A toy's hand-worked water cylinder needs a piston seal. It pushes water out at up to 4.5 bar and draws it back by suction.

All positions are from the barrel's flat floor, with the piston home:
- Bore: 12.8 mm at the floor, widening evenly to 12.9 mm at 33 mm.
- Port: 1.2 mm hole in the bore's wall, centred at 0.9 mm. It must stay open, and no air may stay trapped.
- Piston head: flat front of 7.6 mm diameter at 1.2 mm, widening to 8.4 mm at 1.8 mm and straight to 2.8 mm. A blind hole, 4.6 mm wide and 4.2 mm deep, opens in the middle of the front.
- Neck: 6.8 mm diameter, from 2.8 to 5.4 mm. A 12.5 mm flange follows.
- The head has a mould seam, which water must not reach.
- The piston moves up to 20 mm from the floor.
- Running drag: about 1 N at most, greased and without pressure. Under pressure the seal may take a further 5% of the thrust.
- It may stand overnight in tap water.
- Fitted by hand, without glue.

Four go in each product: 200,000 a year.

The seal must hold both ways and keep water off the piston's seam, so I make it a closed cup that snaps over the head. EPDM of 60 Shore A suits water and silicone grease. Its 6.8 mm opening stretches by 24% over the 8.4 mm head, and the same give lets the pressed cup leave a two-plate mould.

The 1.2 mm face lies flat on the floor. Its rim is 11.2 mm across, which leaves 0.8 mm all round for water to reach the port. The front lip starts at 1.7 mm, just past the port's far edge at 1.5 mm. The face also spans the 4.6 mm hole in the head. Taken as a plate that rests on the hole's edge, it sees about 2.2 MPa in bending at 4.5 bar; such EPDM tears at about 10 MPa.

That lip leans forward, so pressure spreads it. The rear lip leans back, so outside air spreads it under suction. Both are moulded 13.3 mm across: squeezed 0.25 mm a side at the floor, and still 0.21 mm with the piston 20 mm out. They touch on bands only 0.3 mm wide, to keep drag low. Without pressure I estimate 0.8 N running and about three times that to start. At 4.5 bar the thrust is 58 N, and the spread front lip takes about 5% of it, so running drag rises by 2.9 N to 3.7 N. All three are to be tested.

The part in OpenSCAD (millimetres):

```openscad
// Master seal.

$fn = 96;

MASTER_BORE = 12.8;
CUP_FACE = 1.2;
CUP_SKIN = [[0, 1.1], [0.3, 0.8], [1.3, 0.8], [2.1, 1.1], [2.3, 0.9], [1.7, 0.2], [1.7, -0.25], [2, -0.25], [3.2, 0.35],
            [3.6, 0.35], [4.8, -0.25], [5.1, -0.25], [5.1, 0.2], [4.5, 0.9], [4.7, 1.1], [5.4, 1.3]];
PISTON_HEAD = [[CUP_FACE, 2.6], [1.8, 2.2], [2.8, 2.2], [2.8, 3], [5.4, 3]];

function reversed(points) = [for (i = [len(points) - 1 : -1 : 0]) points[i]];

// A body of revolution about x through [x, r].
module turned_body(corners) {
    rotate([0, 90, 0])
        rotate_extrude()
            polygon([for (c = corners) [c[1], c[0]]]);
}

bore = MASTER_BORE;

turned_body(concat(
    [[0, 0]],
    [for (p = concat(CUP_SKIN, reversed(PISTON_HEAD))) [p[0], bore / 2 - p[1]]],
    [[CUP_FACE, 0]]
));
```
